- Ties the two fuselage sides together at the tail and joins them to the fin's post. 150 a year.
- Datum: the foot of the fin's post, on its front face. That face is flat, upright and 9 mm wide. Two 4 mm hinge holes open on it, 17 and 58 mm above the foot.
- The sides' inner faces stand 13.3 mm apart at the datum face and open forwards by 7.3° each.
- The sides are 3 mm plywood, solid for 15 mm ahead of the datum face. Ahead of that they have a window from 16 to 84 mm above the foot.
- A tail block fills the space up to 8 mm above the foot; above it the space is free to 103.5 mm, where the fin runs on forwards.
- Load: about 30 N sideways from the rudder, either way, 250 mm above the foot.
- Dry inside, with some vibration. Every gram here moves the balance aft.

Three faces have to be glued at once, so I use a solid spruce strip with both flanks bevelled 7.3° to lie flat on the sides. It is 10 mm deep, within the sides' 15 mm solid band, and widens from 13.3 mm at the fin to nearly 16 mm in front.

I make it 92 mm long, from 11 to 103 mm above the foot, so it bridges the whole height of the window and clears the tail block by 3 mm. The side load twists the joint with the fin: 30 N × 193 mm to its middle is 5.8 N·m, which over a 9 × 92 mm glue face, less the two hinge holes, gives about 0.47 MPa of shear. Wood glue carries that easily.

The section is constant, so the shop saws a bevelled strip to length with two square cuts. There are no holes or notches.

The part in FreeCAD (millimetres):

```python
"""Stern post. A tapered strip that joins both side frames to the fin's post.

Here x runs forwards, y up and z across; the brief's datum is at x = -1161, y = 8, z = 0.
"""

from math import atan, cos, tan

import FreeCAD as App
import Part
from FreeCAD import Vector

SKIN = 0.5
PLY = 3
HINGE_GAP = 1
HALF = 103
TAIL_HALF = 8.1
KNEE = -440
TAIL = -1177
STERN_POST = (10, 92)
STAB_Z = 107
FIN_POST = 17
RAIL = 4


def side_at(x, inset=0):
    """Half the fuselage's width at a station on the straight taper behind the knee."""
    taper = atan((HALF - TAIL_HALF) / (KNEE - TAIL))
    return HALF - (KNEE - x) * tan(taper) - inset / cos(taper)


rear = TAIL - HINGE_GAP + FIN_POST
front = rear + STERN_POST[0]
rear_half = side_at(rear, SKIN + PLY)
front_half = side_at(front, SKIN + PLY)

top = STAB_Z + RAIL
outline = Part.makePolygon([
    Vector(rear, top, -rear_half),
    Vector(front, top, -front_half),
    Vector(front, top, front_half),
    Vector(rear, top, rear_half),
    Vector(rear, top, -rear_half),
])
result = Part.Face(outline).extrude(Vector(0, -STERN_POST[1], 0))

Part.show(result)
```
